We need 300 covers a year for the round port in the side of a robot's elbow, where the cable conduit enters and where weld spatter and dust must stay out. From the port's centre, with angles from the forearm's direction, the housing has a flat face of Ø140 round a Ø100 opening, M5 threads 11 mm deep at 57 mm radius and 25°, 115°, 205° and 295°, and a relief of Ø36 at 40 mm radius and 250°, over which the conduit's fitting must stand square to the face. Between the face and the cover lies a 1 mm NBR gasket, Ø140 outside and 5 mm wide, with an ear round each screw. That fitting has a male M36 x 1.5 thread 9 mm long under a Ø42 collar; the moving conduit tugs at it and sweeps close over the cover, so nothing may stand up that could catch it.

The fitting settles the shape. Its thread wants 9 mm of metal, while 4 mm is enough for the rest of the top. A casting can have both, so this is A356, sand cast, tumbled and painted.

The cover is a shallow Ø140 dish, 17 mm high. Under the fitting a Ø46 boss is cast with a Ø30 recess from below, then threaded M36 x 1.5 right through its 9 mm, which leaves 5 mm of wall round the thread. A spot face of Ø43, 1.5 mm deep, gives the collar a flat seat.

Four Ø18 bosses stand inside at the screws. Each is counterbored Ø10 down to an ear 7 mm thick, so an M5 head ends 5 mm below the top and can't catch the conduit. The outer edge is rounded to 5 mm for the same reason. The rim is cast with 3 mm of stock and faced to seal.

CAD program (FreeCAD, mm):

```python
"""Round cover."""

import math
import FreeCAD as App
import Part
from FreeCAD import Vector

STOCK = 3  # on the machined faces of castings
CLEAR = {3: 3.4, 4: 4.5, 5: 5.5, 6: 6.6, 8: 9, 10: 11, 12: 13, 16: 18}
SINK = {3: 6.5, 4: 8, 5: 10, 6: 11, 8: 15, 10: 17, 12: 19}  # counterbores


def polar(r, angle, centre=(0, 0)):
    return centre[0] + r * math.cos(math.radians(angle)), centre[1] + r * math.sin(math.radians(angle))


def ring(d, count, first=0, centre=(0, 0)):
    return [polar(d / 2, first + 360 * k / count, centre) for k in range(count)]


def turned(profile):
    """The solid of a half section [(radius, z), ...] about Z."""
    points = [Vector(r, 0, z) for r, z in profile]
    face = Part.Face(Part.makePolygon(points + points[:1]))
    return face.revolve(Vector(0, 0, 0), Vector(0, 0, 1), 360)


def cylinder(d, z0, z1, x=0, y=0):
    """A cylinder, d across, from z0 up to z1."""
    return Part.makeCylinder(d / 2, z1 - z0, Vector(x, y, z0))


PORT_R = 70
PORT_SCREWS, FITTING_AT = ring(114, 4, 25), polar(40, 250)  # the conduit enters the cover's face beside its rim, not the rim itself
FITTING = (36, 1.5, 9, 42, 4)  # holds the conduit in the round cover: thread, pitch, length; its collar's diameter and height
COVER_WALL, COVER_EAR = 4, 7
ROUND_H, FITTING_Z = 17, 15.5


def round_cover_outside():
    cover = turned([(0, -STOCK), (PORT_R, -STOCK), (PORT_R - 0.2, 3), (PORT_R - 6, ROUND_H), (0, ROUND_H)])
    edges = [e for e in cover.Edges if isinstance(e.Curve, Part.Circle) and abs(e.CenterOfMass.z - ROUND_H) < 0.01]
    return cover.makeFillet(5, edges)


def round_cover_room():
    room = turned([(0, -STOCK), (PORT_R - 5, -STOCK), (PORT_R - 5, 2), (PORT_R - 9, ROUND_H - COVER_WALL), (0, ROUND_H - COVER_WALL)])
    bosses = [cylinder(18, -STOCK, ROUND_H, x, y) for x, y in PORT_SCREWS]
    bosses.append(cylinder(FITTING[0] + 10, FITTING_Z - FITTING[2], ROUND_H, *FITTING_AT))
    return room.cut(bosses)


cover = round_cover_outside().cut(round_cover_room())

# rim
cover = cover.cut(cylinder(2 * PORT_R + 10, -STOCK, 0))

# conduit fitting
cover = cover.cut(cylinder(FITTING[0], FITTING_Z - FITTING[2] - 0.5, ROUND_H, *FITTING_AT))
cover = cover.cut(cylinder(FITTING[3] + 1, FITTING_Z, ROUND_H, *FITTING_AT))

# screws
for x, y in PORT_SCREWS:
    cover = cover.cut(cylinder(CLEAR[5], -0.5, COVER_EAR + 11, x, y))
    cover = cover.cut(cylinder(SINK[5], COVER_EAR, COVER_EAR + 11, x, y))

result = cover.removeSplitter()
Part.show(result)
```
